In a prosthetic hand this part joins a finger's metal knuckle block to a frame of printed nylon, in which it stays for good. Measured on its front face from the finger's centre line and from the height of the knuckle pivot, with right toward the little finger and up toward the back of the hand, it takes M2 screws for the block at (0, 7.4) and (±5.1, −1.8), M2 screws for a cover at (±5.2, 7.4), and a 3 mm sleeved lead at (−4, 2.6). A 49 N load 52 mm in front of that face tries to tear its palm edge off the frame, whose solid material reaches 26 mm back at the palm edge but only 12 mm at the other, both running 15° toward the back of the hand and 18° sideways, toward the little finger; sweat gets in, and 600 are needed a year.

The load makes 49 N × 52 mm = 2.55 N m. M2 threads in nylon would be a poor way to carry that, so the threads go into 2 mm 304 stainless sheet, which gives five turns at 0.4 mm pitch and stands sweat.

The face is 14.6 × 13.8 mm. From its palm edge a tab is bent back into the frame. With about 17 mm between that tab and the far edge, the pull on it is 150 N. The tab is 19.2 mm long and has four windows of 2.8 × 3.4 mm, which epoxy fills and keys into. The back edge has room for only one window, in a 6 mm tab.

One bend is 105° and the other 75°, so the tabs lie parallel at the frame's 15° slope. Both are also skewed 18°, and the plate slides home in one straight move. Laser cutting makes outline, windows and all holes but one in one pass; then the sheet is bent and tapped. The screw hole at (0, 7.4) is drilled after bending, since its edge is less than 2 mm from the start of the back bend, which would draw it oval.

The model, in CadQuery:

```python
"""Mounting plate. The origin is on the knuckle pivot, 13 mm in front of the plate's front face: X runs forward, Y toward the little finger, Z to the back of the hand."""

import math
import cadquery as cq

BASE_X = -13
BLOCK_SCREWS = [(0, 7.4), (-5.1, -1.8), (5.1, -1.8)]
LEAD_AT = (-4, 2.6)
LEAD_HOLE = 3
PLATE_T, PLATE_W, PLATE_TOP, PLATE_FOOT, PLATE_R = 2, 14.6, 9.7, -4.1, 2.3
TAB_W, TAB_NECK, TAB_ROOT, TAB_RISE, TAB_SKEW = 7, 0.3, 1, 15, 18
RUNG, RUNG_PITCH, WINDOW_W, WINDOW_R, PALM_RUNGS = 1.6, 4.4, 3.4, 0.5, 4
BACK_RUNGS = 1
FAIRING_SCREW_AT = (5.2, 7.4)

TAB_SKEWS = (TAB_SKEW, TAB_SKEW, TAB_SKEW, -TAB_SKEW)  # degrees toward the little finger, for each finger's plate; this one takes the first
BEND_IN, BEND_OUT = PLATE_T, 2 * PLATE_T  # radii of both bends
BEND_FOOT, BEND_TOP = PLATE_FOOT - TAB_NECK, PLATE_TOP + TAB_NECK  # heights of the bends' centres
RISE_COS, RISE_SIN = math.cos(math.radians(TAB_RISE)), math.sin(math.radians(TAB_RISE))


def spot(bend_z, across, out=0):
    """A point (x, z) on a tab: across its thickness from the bend's centre, and out from the end of the bend."""
    return (
        BASE_X - BEND_OUT + across * RISE_SIN - out * RISE_COS,
        bend_z + across * RISE_COS + out * RISE_SIN,
    )


def ladder_windows(rungs):
    return [(RUNG / 2 + (k + 0.5) * RUNG_PITCH, 0) for k in range(rungs)]


def ladder(rungs, skew):
    """A tab in the flat, from TAB_ROOT past the end of its bend."""
    length = RUNG + rungs * RUNG_PITCH
    half = TAB_W / 2 * math.cos(math.radians(skew))
    slant = TAB_W / 2 * math.sin(math.radians(skew))
    flat = cq.Workplane("XY").workplane(offset=-PLATE_T / 2)
    windows = (
        flat.pushPoints(ladder_windows(rungs))
        .rect(RUNG_PITCH - RUNG, WINDOW_W)
        .extrude(PLATE_T)
        .edges("|Z")
        .fillet(WINDOW_R)
    )
    return (
        flat.polyline([(-slant, -half), (length, -half), (length, half), (slant, half)])
        .close()
        .extrude(PLATE_T)
        .edges("|Z and >X")
        .fillet(RUNG)
        .cut(windows)
        .rotate((0, 0, 0), (0, 0, 1), skew)
    )


FAIRING_SCREWS = [(side * FAIRING_SCREW_AT[0], FAIRING_SCREW_AT[1]) for side in (1, -1)]
skew = TAB_SKEWS[0]

# the bent strip, in edge view
strip = (
    cq.Workplane("XZ")
    .workplane(offset=-TAB_W / 2)
    .moveTo(*spot(BEND_FOOT, -BEND_OUT, TAB_ROOT))
    .lineTo(*spot(BEND_FOOT, -BEND_OUT))
    .tangentArcPoint((BASE_X, BEND_FOOT), relative=False)
    .lineTo(BASE_X, BEND_TOP)
    .tangentArcPoint(spot(BEND_TOP, BEND_OUT), relative=False)
    .lineTo(*spot(BEND_TOP, BEND_OUT, TAB_ROOT))
    .lineTo(*spot(BEND_TOP, BEND_IN, TAB_ROOT))
    .lineTo(*spot(BEND_TOP, BEND_IN))
    .tangentArcPoint((BASE_X - PLATE_T, BEND_TOP), relative=False)
    .lineTo(BASE_X - PLATE_T, BEND_FOOT)
    .tangentArcPoint(spot(BEND_FOOT, -BEND_IN), relative=False)
    .lineTo(*spot(BEND_FOOT, -BEND_IN, TAB_ROOT))
    .close()
    .extrude(TAB_W)
)

plate = (
    cq.Workplane("YZ", origin=(BASE_X, 0, (PLATE_TOP + PLATE_FOOT) / 2))
    .rect(PLATE_W, PLATE_TOP - PLATE_FOOT)
    .extrude(-PLATE_T)
    .edges("|X")
    .fillet(PLATE_R)
    .union(strip)
)

middle = (BEND_IN + BEND_OUT) / 2
for (x, z), rungs in (
    (spot(BEND_FOOT, -middle, TAB_ROOT), PALM_RUNGS),
    (spot(BEND_TOP, middle, TAB_ROOT), BACK_RUNGS),
):
    lies = cq.Plane(origin=(x, 0, z), xDir=(-RISE_COS, 0, RISE_SIN), normal=(-RISE_SIN, 0, -RISE_COS))
    plate = plate.union(cq.Workplane(obj=ladder(rungs, skew).val().moved(cq.Location(lies))))

front = cq.Workplane("YZ", origin=(BASE_X, 0, 0))
plate = plate.cut(front.pushPoints([LEAD_AT]).circle(LEAD_HOLE / 2).extrude(-PLATE_T))
plate = plate.cut(front.pushPoints(BLOCK_SCREWS + FAIRING_SCREWS).circle(2 / 2).extrude(-PLATE_T))

result = plate
```
